Please design the rest that holds a folded rotor arm on the road. It stands on the aircraft's hub plate, on two M5 screws 62 mm apart that also clamp the plate to a block below and must stay tight. Datum: midway between the screws, on the plate. The rear screw is 11.6 mm outboard and 28.7 mm back; the front one is opposite.

The arm is a 50 mm tube. Its axis passes 97.7 mm outboard of the datum and 74.4 mm above it, rising 11° toward the front. It swings in from outboard, moving inward and about 8° down, and must snap in and pull out by hand. A rubber bumper 12 mm across and 10 mm high is available.

Road shocks put about 220 N on the rest. It lives outdoors. One per aircraft, 30 a year.

A sloping tube, an offset foot and a snap fit make an awkward shape, and 30 a year don't pay for a mould. Sintered PA12 gives it in one piece, and won't scratch the tube.

The upright is a 16 mm thick blade. Its slot is 50.6 mm wide, cut along the tube's own slope and open toward the side from which the arm arrives. The lower jaw reaches 32 mm beyond the tube's axis, to guide the arm in and to hold the bumper. The bumper sits about two thirds deep in its recess, and the tube squeezes it by 2.6 mm as it passes over.

A bouncing arm strains the blade most behind the upper jaw, where it is about 10 mm thick. An upward 220 N acts 22 mm from its middle: 4,840 N mm on 267 mm³ is 18 MPa, less than half of what the nylon bears.

The foot is 8 mm thick and spreads under the blade. Its four holes are 7.2 mm, to take steel sleeves round the screws; nylon clamped directly would creep and let them loosen.

The brief's two screws alone can't hold a bouncing arm. The upward 220 N acts 91 mm outboard of the line through them, and the foot reaches only 9 mm inboard of it, so each would have to hold down 220 × 100 / 9 / 2 = 1,220 N. Where the foot narrows to 18 mm, 11 mm from each screw, that would put 13,400 N mm on the 108 mm³ of a 6 mm foot: 124 MPa, and the nylon breaks at about 48. Even 8 mm would see 70 MPa.

So the foot also takes the block's other two screws, 44 mm further outboard, on ears of the same width. They lie 53 mm from the foot's inner edge, and hold 220 × 100 / 53 / 2 = 208 N each. Along the line of the screws, the arm pulls 37 mm to the rear of the foot's middle, which adds 220 × 37 / 62 = 131 N to the rear one. With 340 N, its ear sees 3,740 N mm on 192 mm³, or 19 MPa.

All four screws are M5 x 20, in sleeves 8 mm long, and reach 9 mm into the block. The hub's designer is asked for this length in place of M5 x 12 at the outer two. A 1 mm relief in the blade lets the head of the rear outer screw pass.

The part in CadQuery (millimetres):

```python
"""Right fork.

The origin is the middle of the aircraft's hub: x points outboard, y to the rear and z up. The brief's datum, midway between the screws on the plate, lies at (173.2, -250.1, 35).
"""

import math
import cadquery as cq

MOTOR_CIRCLE = 1200
ARM_LENGTH = 850  # fold to rotor axis
SIDE_SWEEP = 22  # of the four side arms, from the cross axis
DIHEDRAL = 3  # of the arms with upright motors
FOLD_LEAN = 77  # the side arms fold this far from straight toward their propellers
LONG_FOLD, SHORT_FOLD = 112, 96  # the front and the rear arm then lean on their stops by 10 degrees or more
ARMS = {  # azimuth, heading, upright, clock, fold
    2: (-30, -SIDE_SWEEP, False, FOLD_LEAN, SHORT_FOLD),
    3: (30, SIDE_SWEEP, True, FOLD_LEAN, LONG_FOLD),
}
PLATE_T, HUB_GAP = 3, 64
HUB_IN = HUB_GAP / 2
HUB_OUT = HUB_IN + PLATE_T
BLOCK_SETBACK = 62  # middle of the block to the fold
BLOCK_SCREW = (22, 31)
TUBE_D = 50
PIN_OFFSET = 22
FORK_Y, FORK_T, FORK_FOOT, LIMITER_D = -250, 16, 8, 7
FORK_ROWS = (0, 2 * BLOCK_SCREW[0])  # the foot takes all four of the block's screws; the gap between its ears leaves the block's pinch screws in reach
HEAD_PASS = 10.4  # for the head of an M5 button screw, 9.5 across, on its way down beside the blade
BUMPER_D, BUMPER_H, BUMPER_OUT, BUMPER_PRESS = 12, 10, 15, 2.6  # the catch in a fork's lower jaw
X, Y, Z = (1, 0, 0), (0, 1, 0), (0, 0, 1)


def move(x, y, z):
    return cq.Location((x, y, z))


def turn(axis, angle):
    return cq.Location((0, 0, 0), axis, angle)


def polar(r, angle, z=0):
    return (r * math.cos(math.radians(angle)), r * math.sin(math.radians(angle)), z)


AXIAL = cq.Location(cq.Plane(origin=(0, 0, 0), xDir=Z, normal=X))  # a turned piece on an arm: its z runs outward, its x along the arm's z


def root_of(n):
    """The middle of arm n's root block, in the hub."""
    azimuth, heading, *_ = ARMS[n]
    return move(*polar(MOTOR_CIRCLE, azimuth)) * turn(Z, heading) * move(-ARM_LENGTH - BLOCK_SETBACK, 0, 0)


def arm_of(n):
    """Arm n at its fold: x runs outward and z toward the propeller."""
    upright = ARMS[n][2]
    return root_of(n) * turn(Y, -DIHEDRAL if upright else 0) * move(BLOCK_SETBACK, 0, 0) * turn(X, 0 if upright else 180)


def fold_of(n):
    """Arm n's hinge: z runs outward, the pin lies along y, and the arm folds toward x."""
    clock = ARMS[n][3]
    return arm_of(n) * turn(X, clock) * AXIAL


def folded(n):
    """Arm n's hinge as it stands with the arm folded."""
    fold = ARMS[n][4]
    return fold_of(n) * move(PIN_OFFSET, 0, 0) * turn(Y, fold) * move(-PIN_OFFSET, 0, 0)


def fork_seat(n):
    """Where folded arm n passes its fork: x points back along its swing, and z along its tube."""
    hinge = cq.Plane(folded(n))
    along = hinge.zDir
    origin = hinge.origin + along * ((FORK_Y - hinge.origin.y) / along.y)
    return cq.Plane(origin=origin, xDir=hinge.xDir * -1, normal=along)


def bumper_of(n):
    """The floor of the recess for a fork's bumper, over which the tube snaps in."""
    seat = fork_seat(n)
    up, along = max((seat.yDir * s for s in (-1, 1)), key=lambda v: v.z), seat.zDir
    middle = seat.origin + seat.xDir * BUMPER_OUT - up * (TUBE_D / 2 - BUMPER_PRESS + BUMPER_H * 2 / 3)
    origin = middle + along * ((FORK_Y - middle.y) / along.y) - up * (BUMPER_H / 3)
    return cq.Plane(origin=origin, xDir=seat.xDir, normal=up)


n = 3

seat = fork_seat(n)
x, z = seat.origin.x, seat.origin.z
outline = [(170, HUB_OUT + FORK_FOOT), (170, HUB_OUT + 1), (218, HUB_OUT + 1), (222, z - 58), (x - 20, z - 38), (x + 32, z - 38), (x + 32, z - 27), (x + 10, z - 20), (x + 14, z + 22), (x + 14, z + 34), (x - 16, z + 35), (x - 34, z + 16)]
foot = cq.Plane(root_of(2) * move(-BLOCK_SCREW[0], 0, HUB_OUT))

blade = (
    cq.Workplane("XZ", origin=(0, FORK_Y, 0))
    .polyline(outline)
    .close()
    .extrude(FORK_T / 2, both=True)
    .edges("|Y")
    .filter(lambda e: e.Center().z > z - 60)
    .fillet(4)
)
tube = cq.Workplane(seat).center(TUBE_D / 2, 0).slot2D(2 * TUBE_D + 0.6, TUBE_D + 0.6).extrude(30, both=True)
relief = cq.Workplane(foot).center(FORK_ROWS[1], BLOCK_SCREW[1]).circle(HEAD_PASS / 2).extrude(100)  # relief for the rear outer screw

ears = (
    cq.Workplane(foot)
    .pushPoints([(u, 0) for u in FORK_ROWS])
    .slot2D(2 * BLOCK_SCREW[1] + 18, 18, 90)
    .extrude(FORK_FOOT)
)
web = cq.Workplane(foot).center(22, 0).rect(56, 40).extrude(FORK_FOOT)
screws = (
    cq.Workplane(foot)
    .pushPoints([(u, y) for u in FORK_ROWS for y in (-BLOCK_SCREW[1], BLOCK_SCREW[1])])
    .circle((LIMITER_D + 0.2) / 2)
    .extrude(FORK_FOOT)
)
bumper = cq.Workplane(bumper_of(n)).circle(BUMPER_D / 2 + 0.1).extrude(BUMPER_H)

result = blade.cut(tube).cut(relief).union(ears.union(web)).cut(screws).cut(bumper)
```
